Robot hands need a short fingertip for the little finger and thumb: four a robot, 400 a year.

Datum: the hinge axis; x toward the tip, z toward the finger's back, finger straight.
- Hinge: a 3 mm pin, fixed in a fork 10.6 mm wide inside.
- A flat link, 1.5 thick and 4.6 high, pulls on a 2 mm pin at (2.75, −4.76) to bend the tip by 90°. Its line passes at least 3.7 mm from the hinge. The pin lies at the far end of a 6 mm slot in the link, whose end is rounded; the link's other pin is at (−33.24, 2.75) when the finger is straight. A knock on the finger's back can so fold the tip by up to 67°, while the link's end slides on past the pin.
- A spring 3.2 mm across pulls a 2 mm pin at (−3.18, 3.18), and swings down behind the hinge as the tip bends.
- When straight, the fork's upper corners butt on the tip at x = 8.8, z = 3 to 6.5.
- A glued rubber pad, 12 × 8 × 1.5 with round ends, faces −z, centred at x = 17.
- Grip on the pad: up to 29 N, with the finger nearly closed.
- The finger is 17 mm wide, and the tip ends near x = 27.

Slots, cross holes and a rounded tip in one small body suit printing in PA12, which needs no mould for each finger length. The pin holes are reamed afterwards.

A lug 10 mm wide enters the fork with 0.3 mm on each side. A 2.1 mm slot guides the link. Behind the hinge a 3.8 mm way runs through the lug's whole height, because the spring sweeps down there; it leaves 0.3 mm beside the coils.

That way leaves at least 2 × 3.1 mm of bearing on the hinge pin. A grip of 29 N at 17 mm makes 0.49 N m, so the link pulls up to 0.49 / 0.0037 = 132 N. On the closed finger the link pulls nearly against the grip, so the hinge bears about 132 − 29 = 103 N: 103 / (3 × 6.2) = 5.5 MPa, which is modest for a slow nylon hinge.

The hinge hole is 3.02 mm, to turn on its pin; the two others are 1.96 mm, to grip theirs. The full-width body starts as a flat face at x = 8.8, which meets the fork's corners as a stop. A shallow pocket 12.3 × 8.3 mm places the pad.

The link's slot runs to x = 9.1, a little way into the full-width body. A knock on the finger's back makes the link's end slide on to x = 8.8, so 0.3 mm stays free. A slot that ended in the lug, at x = 8.3, would stop the tip hard at about 42° instead of 67°.

The model, in FreeCAD:

```python
"""Distal segment short."""

import math
import FreeCAD as App
import Part
from FreeCAD import Vector

FINGER_W = 17
CHEEK = 3.2
FINGER_GAP = 0.3
LINK_SLOT = 2.1
LUG_W = FINGER_W - 2 * (CHEEK + FINGER_GAP)
DISTAL_L = {"short": 27, "medium": 44, "long": 51}
MIDDLE_R = 8
DISTAL_ROOT = 8.8
PIVOT_D = 3
PIN_D = 2
PIN_PRESS, PIN_RUN = 0.04, 0.02  # the pins are pressed into reamed through holes, and run in others
ROCKER = 5.5
ROCKER_LEAD = 30
FINGER_TRAVEL = 90
SPRING_ARM = 4.5
SPRING_D = 3.2
PAD_L, PAD_W = 12, 8


def sin(angle):
    return math.sin(math.radians(angle))


def cos(angle):
    return math.cos(math.radians(angle))


def spaced(count):
    return [k * 360 / count for k in range(count)]


def block(x, y, z):
    return Part.makeBox(x[1] - x[0], y[1] - y[0], z[1] - z[0], Vector(x[0], y[0], z[0]))


def smoothed(rows, steps):
    """Points on the cubic B-spline that the rows control; it starts and ends on its first and last row."""
    beyond = lambda a, b: [2 * p - q for p, q in zip(a, b)]
    rows = [beyond(rows[0], rows[1]), *rows, beyond(rows[-1], rows[-2])]
    spans = len(rows) - 3
    out = []
    for i in range(spans * steps + 1):
        k = min(i // steps, spans - 1)
        t = i / steps - k
        weights = ((1 - t) ** 3, 3 * t**3 - 6 * t * t + 4, -3 * t**3 + 3 * t * t + 3 * t + 1, t**3)
        out.append([sum(w * v for w, v in zip(weights, column)) / 6 for column in zip(*rows[k : k + 4])])
    return out


def evened(rows, count):
    """So many rows at even steps along that B-spline; a loft through uneven ones bulges."""
    fine = smoothed(rows, 24)
    run = [0]
    for a, b in zip(fine, fine[1:]):
        run.append(run[-1] + max(abs(q - p) for p, q in zip(a, b)))
    return [fine[min(sum(r < run[-1] * k / (count - 1) for r in run), len(fine) - 1)] for k in range(count)]


def spline(points, start, end):
    """Cubic spline through five points at parameters 0 to 4, with the given end derivatives."""
    p0, p1, p2, p3, p4 = points
    first = p0 + start * (1 / 3)
    last = p4 - end * (1 / 3)
    a = p1 * 12 - first * 3
    b = p3 * 12 - last * 3
    middle = (p2 * 42 - a - b) * (1 / 24)
    poles = [p0, first, (a - middle * 2) * (1 / 7), middle, (b - middle * 2) * (1 / 7), last, p4]
    curve = Part.BSplineCurve()
    curve.buildFromPolesMultsKnots(poles, [4, 1, 1, 1, 4], [0, 1, 2, 3, 4], False, 3)
    return curve.toShape()


def lofted(rings):
    """A solid through rings of 16 points, which run anticlockwise about the way from the first ring to the last."""
    count, wires = len(rings[0]), []
    quarter = count // 4
    for loop in rings:
        way = lambda k: ((loop[(k + 1) % count] - loop[k - 1]) * 8 - (loop[(k + 2) % count] - loop[k - 2])) * (1 / 12)
        wires.append(Part.Wire([spline((loop * 2)[k : k + quarter + 1], way(k), way(k + quarter)) for k in range(0, count, quarter)]))
    return Part.makeLoft(wires, True, False, False, 8)


def full(angle, n):
    """Radius of a superellipse of unit half axes and fullness n."""
    return (abs(cos(angle)) ** n + abs(sin(angle)) ** n) ** (-1 / n)


LINK_PIN = (ROCKER * cos(ROCKER_LEAD), ROCKER * sin(ROCKER_LEAD))  # on the knuckle
TIP_PIN = (LINK_PIN[1], -LINK_PIN[0])  # on the second segment, from its own hinge
HOOK_PIN = (-SPRING_ARM * sin(FINGER_TRAVEL / 2), SPRING_ARM * cos(FINGER_TRAVEL / 2))  # likewise, for the spring


def cross_pins(points, d, length=40):
    return [Part.makeCylinder(d / 2, length, Vector(x, -length / 2, z), Vector(0, 1, 0)) for x, z in points]


def web(circles, width):
    """A plate across y whose outline wraps circles (x, z, radius), listed anticlockwise."""
    pairs = list(zip(circles, circles[1:] + circles[:1]))
    normals = [math.degrees(math.atan2(z1 - z0, x1 - x0) - math.acos((r0 - r1) / math.hypot(x1 - x0, z1 - z0))) for (x0, z0, r0), (x1, z1, r1) in pairs]
    on_circle = lambda circle, a: Vector(circle[0] + circle[2] * cos(a), -width / 2, circle[1] + circle[2] * sin(a))
    edges = []
    for (circle, following), before, after in zip(pairs, normals[-1:] + normals, normals):
        edges.append(Part.Arc(*[on_circle(circle, before + share * ((after - before) % 360)) for share in (0, 0.5, 1)]).toShape())
        edges.append(Part.LineSegment(on_circle(circle, after), on_circle(following, after)).toShape())
    return Part.Face(Part.Wire(edges)).extrude(Vector(0, width, 0))


def slot(centre, length, width, depth):
    """A round-ended slot along x that runs down from its centre."""
    r = width / 2
    h = length / 2 - r
    at = lambda x, y: centre + Vector(x, y, 0)
    edges = [
        Part.LineSegment(at(-h, -r), at(h, -r)).toShape(),
        Part.Arc(at(h, -r), at(h + r, 0), at(h, r)).toShape(),
        Part.LineSegment(at(h, r), at(-h, r)).toShape(),
        Part.Arc(at(-h, r), at(-h - r, 0), at(-h, -r)).toShape(),
    ]
    return Part.Face(Part.Wire(edges)).extrude(Vector(0, 0, -depth))


length = DISTAL_L["short"]

root = DISTAL_ROOT
rows = [(root, 8.4, 7.7, 0), ((root + length) / 2 - 2, 8.2, 6.8, -1), (length - 5, 7.2, 5, -2.8), (length - 0.6, 5.4, 3.8, -3.3), (length, 2.2, 1.6, -3.4)]  # x, half width, half height, middle
segment = lofted([[Vector(x, w * cos(a) * full(a, 2.8), z + h * sin(a) * full(a, 2.8)) for a in spaced(16)] for x, w, h, z in evened(rows, 16)])
segment = segment.fuse(web(((0, 0, MIDDLE_R), (root, 0, 5.6)), LUG_W)).removeSplitter()
segment = segment.cut(block((-10, root + 0.3), (-LINK_SLOT / 2, LINK_SLOT / 2), (-10, 4)))  # the link's end slides on to x = 8.8 when a knock folds the tip
segment = segment.cut(block((-10, HOOK_PIN[0] + SPRING_D / 2 + 0.4), (-SPRING_D / 2 - 0.3, SPRING_D / 2 + 0.3), (-10, 10)))  # way for the spring, which swings down behind the hinge as the finger bends
for pin in cross_pins([(0, 0)], PIVOT_D + PIN_RUN) + cross_pins([TIP_PIN, HOOK_PIN], PIN_D - PIN_PRESS):
    segment = segment.cut(pin)
segment = segment.cut(slot(Vector(length - 4 - PAD_L / 2, 0, -6.6), PAD_L + 0.3, PAD_W + 0.3, 6))

result = segment.removeSplitter()
Part.show(result)
```
